The round housing on a robot's wrist holds a reducer and its grease, and its open side needs a cover. Zero is the machined face of the housing, which is 292 mm across. Inside is a 250 mm bore with a 0.5 mm chamfer at its mouth. Eight M6 threads lie on a 270 mm circle. The reducer's body, 202 mm across, comes to 3 mm below the face, and the end of a 30 mm shaft stands 1 mm above it and spins. A ring of screw heads fills the bore out to 118 mm from the axis, up to 15 mm below the face.

Grease is pumped in through the cover at up to 0.5 bar, so it needs a port for an M12x1.5 plug with a 16 mm sealing ring. The wrist turns every way up and mustn't drip on panels. We build 1,000 a year.

Because it must not drip in any position, I seal on the bore and not on the face. A 249.88 mm spigot, 8 mm deep, carries a 245 x 3 mm O-ring in a groove that squeezes it by a fifth. The spigot ends 7 mm above the screw heads. The ring stands 0.6 mm proud of the bore all round, 0.1 mm more than the chamfer at the bore's mouth takes in, so that edge can shave it and the joint would drip. So I ask the housing's designer to make that chamfer 2 mm long at 20 degrees, which opens the mouth by 0.7 mm a side, and no cover is fitted to a housing without it. My groove starts 2 mm from the face, where the chamfer ends, and the ring seals deeper in, with its middle at least 3.5 mm from the face.

Inside, a 214 mm recess clears the reducer's body and goes 5 mm beyond the housing's face, so the spinning shaft has 4 mm of room. Over it the cover is 10 mm thick. Pressure needs far less, about 4 MPa at 0.5 bar, but the M12 port is tapped straight through and wants that length of thread. It sits 70 mm off the axis, on the flat.

The rim is 12 mm thick with counterbores, so the M6 heads lie below the surface. All of it is turned from 6061, light at the arm's end, then drilled, tumbled and painted on the outside only. The spigot has just 0.06 mm of play a side, so it is masked, and so are its groove, the joint face, the port's thread and the seat of the plug's ring.

The part in CadQuery (millimetres):

```python
"""Round cover."""

import cadquery as cq

CLEARANCE = 6.6  # ISO 273, medium
COUNTERBORE = 11
WIDE_SLIP = 0.12
LEAD = 0.5  # lead-in chamfer

DISC_RADIUS = 146
BOLT_CIRCLE = 270
GRIP = 5
ROUND_PLUG = 12  # grease: the bend reducer

SPIGOT = (250 - WIDE_SLIP) / 2
BORE = 214 / 2
GROOVE = 245.2 / 2

# The (radius, z) corners of the turned piece, anticlockwise, its square outer corners chamfered
section = [
    (BORE + LEAD, -8),
    (SPIGOT - LEAD, -8),
    (SPIGOT, -8 + LEAD),
    (SPIGOT, -6),  # the groove starts where the 2 mm chamfer that I ask for on the housing will end
    (GROOVE, -6),
    (GROOVE, -2),
    (SPIGOT, -2),
    (SPIGOT, 0),
    (DISC_RADIUS - LEAD, 0),
    (DISC_RADIUS, LEAD),
    (DISC_RADIUS, 9),
    (143, 12),
    (120, 12),
    (114, 15),
    (0, 15),
    (0, 5),
    (BORE, 5),
    (BORE, -8 + LEAD),
]

blank = cq.Workplane("XZ").polyline(section).close().revolve(360, (0, 0), (0, 1))

result = (
    blank
    .copyWorkplane(cq.Workplane("XY", origin=(0, 0, 12)))
    .polarArray(BOLT_CIRCLE / 2, 22.5, 360, 8)
    .cboreHole(CLEARANCE, COUNTERBORE, 12 - GRIP)
    # A port for a screw plug DIN 908 M12x1.5 on a sealing ring DIN 7603
    .copyWorkplane(cq.Workplane("XY", origin=(0, 0, 15)))
    .pushPoints([(0, -70)])
    .hole(ROUND_PLUG)
)
```
